A claw closes on a rail when the rail presses a buckled spring through from one side to the other; this is that spring. It joins two fingers whose pivots stand 47 mm apart when spread, 39.2 mm when armed and 34 mm when locked. At 47 mm it must lie straight.

Each finger clamps it on a seat 15.8 mm wide that runs from 4.5 mm inside the pivot to 6.6 mm outside. Two M2 screws pass through it there, 4.3 mm outside the pivot and 4 mm to each side of the middle. The rail must trigger it with less than 1 N, and it must spring back every time. Locked, it bends to a radius of about 9 mm, and tighter for a moment in the snap. Use is dry; ten a year.

Length follows from the spread claw: 47 − 2 × 4.5 = 38 mm free, plus 11.1 mm in each clamp, gives a flat strip 60.2 mm long. It is 15 mm wide, just inside the clamps.

Thickness settles the rest. I choose 0.05 mm of 301 stainless, hard-rolled to the extra-hard temper. At a 9 mm radius its stress is 193,000 × 0.05/(2 × 9) = 536 MPa, and I estimate 700 MPa where the free curve is tightest. In the snap I estimate 910 MPa, and the strip springs back from about 1,350. The full-hard temper won't do: its yield is sure only to 965 MPa, 6% above the snap. Twice the thickness would double the stress, so it would take a set. It would also raise the trigger force, which I estimate at 0.6 N, eightfold.

The strip is laser cut flat and blackened, with no formed bend; it takes its bow only between the fingers. Four 2.2 mm holes, 2.3 mm from the ends, let the clamp screws through.

The part in build123d (millimetres):

```python
"""Beam. A flat strip, drawn buckled as it sits in the locked claw; the origin is its lowest point."""

from math import cos, radians, sin
from build123d import *

M2_CLEAR = 2.2
STROKE = 6.5
PIVOT_X = 17
PIVOT_Z = 116
SCREW_Y = 4
TAIL_ANGLE, TAIL_L = 50, 4.5  # the beam's seat on the shut finger lies flatter than the beam would, so the beam presses the finger onto its stop
CLAMP_U = 4.3
CLAMP_TO = 6.6
CLAMP_L = TAIL_L + CLAMP_TO
BEAM_W, BEAM_T, BEAM_OFF = 15, 0.05, 3  # set off from the pivots toward the rail, so that a straight beam buckles upward
BEAM_FREE, BEAM_STEEP, BEAM_KNEE = 2 * (PIVOT_X + STROKE - TAIL_L), 68, 10  # its length between the clamps; locked, the slope of its flanks and the radius at each clamp
ON_BASE = (Align.CENTER, Align.CENTER, Align.MIN)


def facing(point, way):
    """The place whose z axis leaves the point along that way."""
    return Plane(point, z_dir=way).location


def polar(radius, angle, centre=(0, 0)):
    return centre[0] + radius * cos(radians(angle)), centre[1] + radius * sin(radians(angle))


def pegs(points, way, d, length, mode=Mode.ADD):
    """Cylinders that start at the points and run that way."""
    with Locations(*[facing(point, way) for point in points]):
        Cylinder(d / 2, length, align=ON_BASE, mode=mode)


def bores(points, way, d, depth, lead=0):
    """Holes from the points inward, with a 45 degree lead-in or countersink."""
    pegs(points, way, d, depth, Mode.SUBTRACT)
    if lead:
        with Locations(*[facing(point, way) for point in points]):
            Cone(d / 2 + lead, d / 2, lead, align=ON_BASE, mode=Mode.SUBTRACT)


def both(width):
    return -width / 2, width / 2


def beam_bow():
    """The radius of the locked beam's trough, the length of its straight flanks, and the height of its lowest point."""
    steep, seat = radians(BEAM_STEEP), radians(TAIL_ANGLE)
    x, z = polar(BEAM_OFF, TAIL_ANGLE + 90, polar(-TAIL_L, TAIL_ANGLE, (PIVOT_X, PIVOT_Z)))
    run, span = BEAM_FREE / 2 - BEAM_KNEE * (steep - seat), x - BEAM_KNEE * (sin(steep) - sin(seat))
    radius = (span - run * cos(steep)) / (sin(steep) - steep * cos(steep))
    flank = run - radius * steep
    return radius, flank, z - BEAM_KNEE * (cos(seat) - cos(steep)) - flank * sin(steep) - radius * (1 - cos(steep))


radius, flank, _ = beam_bow()
knee = polar(BEAM_KNEE, BEAM_STEEP - 90, polar(flank, BEAM_STEEP, polar(radius, BEAM_STEEP - 90, (0, radius))))
trough = lambda t: polar(radius - t, BEAM_STEEP - 90, (0, radius))
bend = lambda t, slope: polar(BEAM_KNEE + t, slope + 90, knee)
end = lambda t: polar(CLAMP_L, TAIL_ANGLE, bend(t, TAIL_ANGLE))
with BuildPart() as part:
    with BuildSketch(Plane.XZ):
        with BuildLine():
            for t in both(BEAM_T):
                ThreePointArc((-trough(t)[0], trough(t)[1]), (0, t), trough(t))
            for s in (-1, 1):
                side = lambda *points: [(s * x, z) for x, z in points]
                for t in both(BEAM_T):
                    Line(*side(trough(t), bend(t, BEAM_STEEP)))
                    ThreePointArc(*side(*[bend(t, slope) for slope in (BEAM_STEEP, (BEAM_STEEP + TAIL_ANGLE) / 2, TAIL_ANGLE)]))
                    Line(*side(bend(t, TAIL_ANGLE), end(t)))
                Line(*side(*[end(t) for t in both(BEAM_T)]))
        make_face()
    extrude(amount=BEAM_W / 2, both=True)
    x, z = polar(CLAMP_U - CLAMP_TO, TAIL_ANGLE, end(-1))
    for s in (-1, 1):
        bores([(s * x, t * SCREW_Y, z) for t in (-1, 1)], (-s * sin(radians(TAIL_ANGLE)), 0, cos(radians(TAIL_ANGLE))), M2_CLEAR, 2)

result = part.part
```
